The front cover of a delivery robot has a notch at its upper rim. Fill it with a silver fitting that holds a depth camera.

Heights are from the floor, radii from the robot's axis. The cover is a drum of 250 mm outer radius, 3 mm thick, ending at 278 mm; above 271 mm its rim curls inward on a 12 mm outer radius. Seen from the front, the notch runs through (±127, 283.5), (±76, 270) and (±30, 230), corners R70. A 4 mm deck plate lies behind, underside at 271 mm. For the camera it has a notch 90 mm wide, open to the front and reaching back to 205 mm ahead of the axis. On the deck lies the 3 mm floor of the lidar slot, its straight front edge 232.5 mm ahead of the axis.

The camera is 78 × 20 × 20 mm. Its front face is centred 230.9 mm ahead of the axis and 260.7 mm high, looking 10° down. Three 13.4 mm lenses sit 26 mm apart and stand 4 mm ahead of that face. Two ears, 92 mm apart and 6 mm behind the front face, take 2.9 mm tapping screws. It weighs 60 g. Indoors, wiped daily. 200 wanted yearly.

A curved rim, a sloping face and a camera seat at another angle meet in one small part. Powder-printed PA12 makes that without tools at 200 a year; silver paint seals it for wiping.

The face is a flat scoop cut into the drum, leaning back 16°. It starts at the cover's surface at 230 mm and brings the front closer to the camera's lenses. Each lens looks through a 14 mm hole bored along the camera's own axis, so the 10° dip doesn't push its view off the hole's middle. The hole still bounds the view: from the lens's front it leaves at most 45° to each side (7 mm over 7 mm) and 34° downward (7 mm over 10.4 mm). Downward that is enough: to see the floor from 0.33 m on, as the program notes, a lens 260 mm up must look 38° below level (260 mm over 330 mm), which is 28° below its axis. The camera's angle of view to the sides isn't given; if it is over 45° to either side, the holes must be flared to it before the part is made.

Two 8 mm bosses run back from the face to the camera's ears, with 2.3 mm pilot holes for the tapping screws.

The outline is 0.2 mm smaller than the notch all round. Behind the cover a flange, about 2 mm thick, reaches 6 mm past the notch and is bonded there. It stops at 270 mm, 1 mm under the deck. The wall is 5 mm, thinning to 3 mm above that height.

The part in FreeCAD (millimetres):

```python
"""Bezel."""

import math
import FreeCAD as App
import Part
from FreeCAD import Vector

BASE_R = 250
WALL = 3  # of every formed cover
BOND = 0.1  # glue line
BASE_TOP, BASE_CURL_Z, BASE_CURL_R = 278, 271, 12
SCOOP_Z, SCOOP_W, SCOOP_TILT = 230, 204, 16  # the bezel under the lidar slot
SCOOP_DIP, SCOOP_SETBACK = 10, 11  # its camera looks down, and sees the floor from 0.33 m on
LENS_D, LENS_PITCH = 14, 26
PLAY, FLANGE_T = 0.2, 2  # round a bonded insert, and its flange behind the cover
SCOOP_EYE = 30  # the lenses' height on the bezel's face
CAMERA_EAR_X = 46
CAMERA_BOSS_H = 6
EYE_BACK = 7.5
PLATE_T = 4
DECK_TOP = BASE_TOP - WALL
DECK_Z = DECK_TOP - PLATE_T
PILOT_D = 2.3  # for 2.9 tapping screws


def looking(y, z, tilt):
    """A plane in the robot's middle that looks forward and up."""
    return App.Placement(Vector(0, y, z), App.Rotation(Vector(1, 0, 0), 90 - tilt))


SCOOP = looking(-BASE_R, SCOOP_Z, SCOOP_TILT)


def scoop_outline(grow):
    """The notch for the bezel, seen from the front, with its edge moved out by `grow`."""
    half = [(SCOOP_W / 2 + 25, BASE_TOP + 5.5), (SCOOP_W / 2 - 26, BASE_TOP - 8), (30, SCOOP_Z)]
    (x2, z2), (x1, z1), (x0, z0) = half
    radius = 70
    steep = math.atan2(z1 - z0, x1 - x0)
    shallow = math.atan2(z2 - z1, x2 - x1)

    def outward(angle, distance):
        return Vector(distance * math.sin(angle), 0, -distance * math.cos(angle))

    # the lower bend curves round a centre inside the notch, the upper one round a centre below it
    low_centre = Vector(x0 - radius * math.tan(steep / 2), 0, z0 + radius)
    tangent = radius * math.tan((steep - shallow) / 2)
    high_centre = Vector(x1 - tangent * math.cos(steep), 0, z1 - tangent * math.sin(steep)) + outward(steep, radius)
    points = [low_centre + outward(a, radius + grow) for a in (0, steep / 2, steep)]
    points += [high_centre - outward(a, radius - grow) for a in (steep, (steep + shallow) / 2, shallow)]
    end = Vector(x2, 0, z2) + outward(shallow, grow)
    points += [end, Vector(end.x, 0, z2 + 10)]

    def flank(side):
        """One half of the edge, from the bottom up."""
        a, b, c, d, e, f, g, h = [Vector(side * p.x, 0, p.z) for p in points]
        return [
            Part.Arc(a, b, c).toShape(),
            Part.LineSegment(c, d).toShape(),
            Part.Arc(d, e, f).toShape(),
            Part.LineSegment(f, g).toShape(),
            Part.LineSegment(g, h).toShape(),
        ]

    bottom, top = [Part.LineSegment(Vector(-p.x, 0, p.z), p).toShape() for p in (points[0], points[-1])]
    return Part.Face(Part.Wire([bottom] + flank(1) + [top] + flank(-1)[::-1]))


def base_body(inset):
    """The drum of the base, with its curled upper rim."""
    body = Part.makeCylinder(BASE_R - inset, BASE_CURL_Z + BASE_CURL_R - inset)
    rim = max(body.Edges, key=lambda e: e.CenterOfMass.z)
    return body.makeFillet(BASE_CURL_R - inset, [rim])


def camera_seat(body, back, reach=0):
    """Lens holes, and two bosses from `reach` ahead of the plane that the camera's face lies on."""
    matrix = back.toMatrix()
    ears = [Vector(x, 0, -CAMERA_BOSS_H) for x in (-CAMERA_EAR_X, CAMERA_EAR_X)]
    bosses = [Part.makeCylinder(4, CAMERA_BOSS_H + reach, p).transformed(matrix) for p in ears]
    holes = [Part.makeCylinder(PILOT_D / 2, CAMERA_BOSS_H + 2.5, p).transformed(matrix) for p in ears]
    for x in (-LENS_PITCH, 0, LENS_PITCH):
        lens = Part.makeCylinder(LENS_D / 2, 2 * EYE_BACK + reach, Vector(x, 0, 0))
        holes.append(lens.transformed(matrix))
    body = body.multiFuse(bosses)
    for hole in holes:
        body = body.cut(hole)
    return body


SCOOP_CAMERA = (
    SCOOP
    * App.Placement(Vector(0, SCOOP_EYE, 0), App.Rotation(Vector(1, 0, 0), SCOOP_TILT + SCOOP_DIP))
    * App.Placement(Vector(0, 0, -SCOOP_SETBACK), App.Rotation())
)


def scooped(inset, grow=None, low=0, high=BASE_TOP):
    """The drum less the scoop; with `grow`, only what lies behind the notch."""
    size = 3 * BASE_R
    behind = Part.makeBox(size, size, size, Vector(-size / 2, -size / 2, -size - inset))
    body = base_body(inset).common(behind.transformed(SCOOP.toMatrix()))
    body = body.common(Part.makeBox(size, size, high - low, Vector(-size / 2, -size / 2, low)))
    if grow is not None:
        body = body.common(scoop_outline(grow).extrude(Vector(0, -BASE_R - 10, 0)))
    return body


bezel = scooped(0, -PLAY)
bezel = bezel.fuse(scooped(WALL + BOND, 6, high=DECK_Z - 1))
bezel = bezel.cut(scooped(WALL + FLANGE_T))
bezel = bezel.cut(scooped(WALL, low=DECK_Z - 1))
bezel = camera_seat(bezel, SCOOP_CAMERA, SCOOP_SETBACK - WALL)

result = bezel.removeSplitter()
Part.show(result)
```
